Rain must stay out of the camera and lamp pods on a patrol robot's head, and this seal lies between a pod's aluminium tube and the flat cover at its end. The tube measures 118 x 124 mm outside with 10 mm corners, and has 2.5 mm walls and inside corners of 22 mm radius. The cover has the same outside size with 6 mm corners. Four M4 screws sit at ±53 and ±56 mm from the centre, each through a metal spacer 6 mm across and 1 mm thick that sets the gap. Covers come off for service. Each robot has four such joints, so 240 a year.

The spacers fix the gap at 1 mm, so I choose 1.5 mm foam: tightening the screws squeezes it by a third, however hard someone pulls. It is laser cut from self-adhesive sheet and sticks to the cover, so it comes off with it.

The outline follows the cover, 118 x 124 mm with 6 mm corners. The frame is 4 mm wide, 1.5 mm more than the tube's wall, and the extra lies inside. Laid 0.5 mm off, it still covers the whole wall on the side that moves outward, and 2 mm of the 2.5 mm on the opposite side. Four 6 mm holes hold the spacers in place during assembly.

The opening's corners have 21 mm radii, which leaves the foam almost 3 mm wide between each hole and the opening. Only about 1.2 mm of that rests on the tube's corner. This is the narrowest part of the seal, and the place to look at first in a spray test.

The model, in FreeCAD:

```python
"""Pod gasket."""

import FreeCAD as App
import Part
from FreeCAD import Vector

THIN_FOAM = 1.5  # closed-cell seals, squeezed by a third
POD_W = 118
POD_H = 124
POD_SCREW = (53, 56)
STOP_RING_D = 6


def rect(u0, u1, v0, v1, radius, t):
    box = Part.makeBox(u1 - u0, v1 - v0, t, Vector(u0, v0, 0))
    upright = [e for e in box.Edges if e.BoundBox.ZLength > t / 2]
    return box.makeFillet(radius, upright)


def corners(u, v):
    return [(u, v), (-u, v), (-u, -v), (u, -v)]


def holes(start, end, d, points):
    return [Part.makeCylinder(d / 2, end - start, Vector(u, v, start)) for u, v in points]


def pod_plate(t, hole):
    plate = rect(-POD_W / 2, POD_W / 2, -POD_H / 2, POD_H / 2, 6, t)
    return plate.cut(holes(0, t, hole, corners(*POD_SCREW)))


part = pod_plate(THIN_FOAM, STOP_RING_D)
part = part.cut(rect(4 - POD_W / 2, POD_W / 2 - 4, 4 - POD_H / 2, POD_H / 2 - 4, 21, THIN_FOAM))

result = part
Part.show(result)
```
